A robot grips a car's steering wheel from outside with hooks on two sliders that move apart along a flat bar. This hook takes one quarter of the rim. A partner on the slider's other face shares its two screws.

Datum: the steering axis; x along the bar, y toward the steering wheel, z out from the bar's middle plane.
- Slider face: z 4. Its two M5 screws come through from the partner at x 28 and 51 when closed, and need threads here. It travels 99 mm outward.
- The bar's slot is 12.8 mm wide, from x 20 to 163; its face is at z 5.6.
- Rims: 350 to 440 mm across, 28 to 36 mm thick, their middle at about y 57.
- Clamping pulls each slider in with 110 N.
- The four hooks together turn the steering wheel with up to 9 N m.
- The hook must not cut the rim's cover.
- 400 a year, indoors.

The hook starts in a narrow slot and must end beside and ahead of the bar. A flat blank with two bends does this, in 4.76 mm S355.

The shank is 12 mm wide and runs in the slot with 0.4 mm a side. At x 62 a bend of 61 deg swings the arm out sideways, so the rim is held well away from the bar. A second bend of 19 deg turns the claw back toward the rim. Both have a 9 mm inside radius.

The claw's mouth is 40 mm wide and narrows inward, so thick and thin rims both seat. With the slider's travel it takes rims of 340 to 455 mm.

Half of 110 N acts about 100 mm out from the bar. At the outer thread a section modulus of 26 mm³ is left, so this bending alone gives about 210 MPa. The same pull acts 57 mm ahead of the shank's middle, which adds about 30 MPa at the shank's edge. At 9 N m each hook also carries about 14 N along the rim, some 110 mm from that thread, which adds about 60 MPa. The sum is about 300 MPa against a yield of 355. The two M5 threads are cut in the full thickness, so no nuts stand out. The rim bears on the plate's cut edges. Left square, they could cut its cover, and powder coat is thinnest there. So the edges on both faces are rounded to 1.5 mm from the first bend to the claw's tip and all round its mouth, while the blank is still flat. The threaded shank stays square and keeps its section. The partner's claw holds the same rim, so its designer is asked for the same 1.5 mm.

CAD program (build123d, mm):

```python
"""Tapped hook, in its closed place. Z = 0 is the slider's face, 4 mm out from the bar's middle plane."""

from math import copysign, radians, sin, tan
from build123d import *

SLOT_START = 20
HOOK_T, HOOK_R, HOOK_W, HOOK_SCREWS = 4.76, 9, 12, (28, 51)  # the hooks take rims of 340 to 455
HOOK_BENDS = [((62, -10), (62, 10), 61, HOOK_R), ((171.5, 16), (151.5, 48), -19, HOOK_R)]
HOOK = [(SLOT_START, -HOOK_W / 2, 3), (84, -HOOK_W / 2, 40), (131, 14.5, 80), (180, 27.5, 55), (203, 52, 20), (192, 74, 24), (158.5, 88.5, 5.5), (153.5, 77, 5.5),
        (185, 63.5, 8), (189.5, 55, 6), (176, 42.5, 25), (135, 31.5, 40), (78, HOOK_W / 2, 30), (SLOT_START, HOOK_W / 2, 3)]
HOOK_EYE = (185.5, 69)
HOOK_EYE_D = 3.5
HOOK_EDGE_R = 1.5  # on both faces of arm and claw, so that they don't cut the rim's cover


def outline(corners):
    """A face through corners (x, y), or (x, y, radius) where they are rounded."""
    ends = []
    for i, corner in enumerate(corners):
        p, r = Vector(*corner[:2]), corner[2] if len(corner) > 2 else 0
        a, b = ((Vector(*corners[k % len(corners)][:2]) - p).normalized() for k in (i - 1, i + 1))
        half = radians(a.get_angle(b)) / 2
        ends.append((p + a * r / tan(half), p + (a + b).normalized() * r * (1 / sin(half) - 1), p + b * r / tan(half)) if r else (p,))
    arcs = [Edge.make_three_point_arc(*e) for e in ends if len(e) == 3]
    lines = [Edge.make_line(p[-1], q[0]) for p, q in zip(ends, ends[1:] + ends[:1]) if (p[-1] - q[0]).length > 1e-6]
    face = Face(Wire(arcs + lines))
    return face if face.normal_at().Z > 0 else -face


def k_factor(t, r):
    return 0.38 if r <= t else 0.43 if r <= 3 * t else 0.5


def allowance(t, r, angle):
    return radians(abs(angle)) * (r + k_factor(t, r) * t)


def folded(blank, t, bends, base=(0, 0), edge_r=0):
    """The blank bent on its lines (from, to, angle, radius). The face that holds base stays flat; positive angles fold up.
    The other panels, and bends that cross the sheet askew, have their edges rounded to edge_r."""
    zones = []
    for a, b, angle, r in bends:
        a, b = Vector(*a), Vector(*b)
        across = Vector(0, 0, 1).cross(b - a).normalized() * allowance(t, r, angle) / 2
        zones.append((outline([tuple(p)[:2] for p in (a - across, b - across, b + across, a + across)]), a, across, angle, r))
    panels, solids = list(blank.cut(*(z[0] for z in zones)).faces()), []

    def plate(panel, rounding):
        """A panel's sheet, rounded along its outline on both faces, but not where a bend joins it."""
        solid = Solid.extrude(panel, (0, 0, t))
        faces = solid.faces().sort_by(Axis.Z)
        free = [e for f in (faces[0], faces[-1]) for e in f.outer_wire().edges()
                if all(z[0].distance_to(Vertex((e @ 0.5).X, (e @ 0.5).Y, 0)) > 1e-4 for z in zones)]
        return solid.fillet(rounding, free) if rounding else solid

    def section(p, q):
        """The section of a skew bend. It is rounded a tenth more than the panels, so that it doesn't stand out from them."""
        w, r = (q - p).length, 1.1 * edge_r
        return Plane(p, x_dir=q - p, z_dir=(q - p).cross(Vector(0, 0, 1))).location * outline([(0, 0, r), (w, 0, r), (w, t, r), (0, t, r)]).outer_wire()

    def grow(panel, place, rest, rounding=0):
        panels.remove(panel)
        solids.append(place * plate(panel, rounding))
        met = [z for z in rest if panel.distance_to(z[0]) < 1e-4]
        for strip, a, across, angle, r in met:
            face = max(blank.intersect(strip).faces(), key=lambda f: f.area)
            child = next(p for p in panels if p.distance_to(face) < 1e-4)
            way = across.normalized() * copysign(1, (child.center() - a).dot(across))
            start, width = a - way * across.length, 2 * across.length
            hinge = Axis(start + Vector(0, 0, t + r if angle > 0 else -r), way.cross(Vector(0, 0, 1)))
            pivot = Pos(hinge.position) * Plane((0, 0, 0), z_dir=hinge.direction).location
            turn = lambda share: pivot * Rot(0, 0, angle * share) * pivot.inverse() * Pos(-way * width * share)
            first, last = (next(e for e in face.edges() if abs((e.center() - start).dot(way) - d) < 1e-4) for d in (0, width))
            if (first.center() + way * width - last.center()).length < 1e-4 and abs(first.length - last.length) < 1e-4:
                solids.append(place * Solid.revolve(Face.extrude(first, (0, 0, t)), abs(angle), hinge if angle > 0 else Axis(hinge.position, -hinge.direction)))
            else:
                ends = [sorted((e @ 0, e @ 1), key=hinge.direction.dot) for e in (first, last)]
                cuts = [(k / 2, [p + (q - p) * k / 2 for p, q in zip(*ends)]) for k in range(3)]
                solids.append(place * Solid.make_loft([turn(s) * section(p, q) for s, (p, q) in cuts]))
            grow(child, place * turn(1), [z for z in rest if z not in met], edge_r)

    grow(next(p for p in panels if p.is_inside((*base, 0))), Location(), zones)
    return solids[0].fuse(*solids[1:]).clean()


def bores(places, d, along=(0, 0, 1), length=24):
    """Cutters for holes that are drilled after forming."""
    return [Solid.make_cylinder(d / 2, length, Plane(Vector(*p) - Vector(*along) * length / 2, z_dir=along)) for p in places]


def hook_blank(hand):
    with BuildSketch() as s:
        add(outline([(x, hand * y, r) for x, y, r in HOOK]))
        with Locations((HOOK_EYE[0], hand * HOOK_EYE[1])):
            Circle(HOOK_EYE_D / 2, mode=Mode.SUBTRACT)
    return s.face()


def hook_bends(hand):
    return [((a[0], hand * a[1]), (b[0], hand * b[1]), angle, r) for a, b, angle, r in HOOK_BENDS]


hand = 1
hole = 5

with BuildPart() as p:
    add(folded(hook_blank(hand), HOOK_T, hook_bends(hand), (HOOK_SCREWS[0], 0), HOOK_EDGE_R))
    add(bores([(x, 0, 0) for x in HOOK_SCREWS], hole), mode=Mode.SUBTRACT)

result = p.part
```
